A locker door of 0.8 mm steel, 254 wide and 795.75 high, is too soft along its two long edges. Its edges are folded back 16 mm and then 9 mm inward, so that this return's inner face lies 15.2 behind the door's face. When the open door is pushed past its stops with 60 N at the free edge, 245 mm from the hinge axis, the hinge edge must carry 7.35 N m of twist to the stop at each end. Measured in from the edge, a latch carrier starts at 22 mm; a hinge screw, 9 mm in, needs the last 45 mm of the height free for its key. With one part for each long edge, the need is 32,000 a year.

Twist asks for a closed section. The stiffener is a box of 0.5 mm DC01, 10.2 x 14.3 mm, that fills the space under the return with 0.1 mm to spare. Its middle line encloses 134 mm², so 7,350 N mm gives 7,350/(2 x 134 x 0.5) = 55 MPa of shear. Left open, the same strip would be over two hundred times softer in twist.

Closing the box needs no seam of its own. Both ends of the strip lie together as a double foot, 10.5 mm wide, beside the box. The foot starts 11 mm in, past the 9 mm return, so both electrodes reach it. One row of spot welds closes the box and fixes it to the skin. The foot ends 21.5 mm in, short of the latch carrier.

It is 695.75 mm long, which leaves 50 mm free at each end. A constant section at 32,000 a year suits roll forming from slit coil.

The part in FreeCAD (millimetres):

```python
"""Stiffener. A box that lies under a door's return; x from that edge. Both ends of the strip form its foot, which both electrodes
reach: one row of spot welds closes the box and fixes it to the skin."""

import FreeCAD as App
import Part
from FreeCAD import Vector

HEIGHT = 1800
PLINTH_H = 100
FRAME, SILL = 30, 65  # stiles, centre post and top rail; bottom rail
T, BEND_R = 0.8, 1  # sheet and inside radius of the folds
CROSS_T = 2.5
GAP = 3
DOOR_T = 16
BOX_W, BOX_LAP, BOX_END = 11, 10.5, 50  # the boxes in the long edges; they leave room at their ends for a pivot screw and its key
BOX_T, BOX_PLAY = 0.5, 0.1
THRUST_H = 2
COLLAR_H = 1
SILL_Z, HEAD_Z = PLINTH_H + SILL, HEIGHT - FRAME
DOOR_H = (HEAD_Z - SILL_Z - CROSS_T - COLLAR_H) / 2 - THRUST_H - GAP

mid, toe, z = BOX_T / 2, BOX_W + BOX_LAP, DOOR_H / 2 - BOX_END
outer, inner, low, high = T + mid, BOX_W - mid, T + mid, DOOR_T - T - BOX_PLAY - mid
foot = low + BOX_T + BOX_PLAY

# the two sides of the sheet, each from toe to toe
outside = [
    (toe, low - mid),
    (outer - mid, low - mid),
    (outer - mid, high + mid),
    (inner + mid, high + mid),
    (inner + mid, foot + mid),
    (toe, foot + mid),
]
inside = [
    (toe, low + mid),
    (outer + mid, low + mid),
    (outer + mid, high - mid),
    (inner - mid, high - mid),
    (inner - mid, foot - mid),
    (toe, foot - mid),
]


def round_folds(body, corners, radius):
    """Rounds the upright edges at the given corners."""
    edges = [min(body.Edges, key=lambda e: e.CenterOfMass.distanceToPoint(Vector(x, y, 0))) for x, y in corners]
    return body.makeFillet(radius, edges)


points = [Vector(x, y, -z) for x, y in outside + inside[::-1]]
strip = Part.Face(Part.makePolygon(points + points[:1])).extrude(Vector(0, 0, 2 * z))

# the last fold bends the other way
strip = round_folds(strip, inside[1:4] + [outside[4]], BEND_R)
result = round_folds(strip, outside[1:4] + [inside[4]], BEND_R + BOX_T)
Part.show(result)
```
